Design the outer cover of a plug-in vacuum gauge. It guards the wiring and holds the plug base down. Heights are from the underside of the vessel's floor, in mm.

- Floor: steel disc Ø45.9, 0 to 3, earthed. Four M2.5 screws come up through it on a 40 circle, at 45° to the axes, and reach 7.4.
- Vessel: Ø33, 3 to 60, giving off up to 6 W.
- Plug base: rim Ø34.7, 78.7 to 81.7; above it Ø27.7 up to 86.5, where the cable's socket seats.
- O-ring 28 × 3 on the rim, to be squeezed to 2.3.
- A 20 high film label wraps round the outside.
- Loads: 80 N pull on the plug; 150 N sideways at 100.7.
- Outside below 85 °C in a 50 °C room, earthed, at most Ø55.
- Mass: at most 270 g.
- Repairers must lift it off over the plug with the leads still soldered.
- Yearly need: 3,000.

One sleeve, Ø48 × 86 mm, slides over the wired gauge and comes off the same way once four screws are out. It is turned from 6061-T6 tube. Its 71 cm³ weigh 190 g in aluminium; steel would weigh 560 g.

The 35 mm bore leaves 1 mm of air round the vessel, so heat crosses easily. A 1.5 mm wall would leave a 6 mm gap and no metal for axial threads. The 6.5 mm wall takes blind M2.5 threads, 6.5 mm deep, of which the screws use 4.4.

At the bottom a Ø46 × 3 mm seat centres the case on the floor. At the top a 2 mm lip with a 28 mm bore traps the plug base; its underside at 84 mm squeezes the O-ring to 2.3 mm.

The pull puts 80/4 = 20 N on each screw. If the case took the whole side load, the worst screw would carry 14,650 × 43/(43² + 2 × 23² + 3²) = 216 N, or 64 MPa.

The outside is anodised; seat and threads stay bare to earth it.

CAD program (CadQuery, mm):

```python
"""Case. A cover that slides on over the wired tube, and comes off again when its screws are out."""

from math import cos, radians, sin
import cadquery as cq


def polar(radius, angle):
    return radius * cos(radians(angle)), radius * sin(radians(angle))


EDGE = 0.3  # edge break and lead-in
CASE_D = 48
CASE_H = 86
CASE_ROUND = 1.5
CASE_BORE, LIP_BORE, LIP_T = 35, 28, 2  # close round the envelope, whose heat it takes
SEAT_D = 46
SCREW_D, SCREW_CIRCLE = 2.5, 40
TAP_DRILL = 2.05
TAP_DEPTH = 6.5
DRILL_DEPTH = 8
SCREWS = [polar(SCREW_CIRCLE / 2, angle) for angle in range(45, 360, 90)]
FLOOR_T = 3


def rim(part, d, z):
    """The circular edge of that diameter at that height."""
    return [e for e in part.edges("%CIRCLE").vals()
            if abs(e.radius() - d / 2) < 0.01 and abs(e.Center().z - z) < 0.01]


case = cq.Workplane("XY").circle(CASE_D / 2).extrude(CASE_H)
for d, depth in (LIP_BORE, CASE_H), (CASE_BORE, CASE_H - LIP_T), (SEAT_D, FLOOR_T):
    case = case.cut(cq.Workplane("XY").circle(d / 2).extrude(depth))
case = case.newObject(rim(case, CASE_D, CASE_H)).fillet(CASE_ROUND)
case = case.newObject(
    rim(case, CASE_D, 0) + rim(case, CASE_BORE, FLOOR_T) + rim(case, LIP_BORE, CASE_H)
).chamfer(EDGE)

for d, depth in (SCREW_D, TAP_DEPTH), (TAP_DRILL, DRILL_DEPTH):  # blind M2.5 threads
    case = case.cut(
        cq.Workplane("XY", origin=(0, 0, FLOOR_T)).pushPoints(SCREWS).circle(d / 2).extrude(depth)
    )

result = case
```
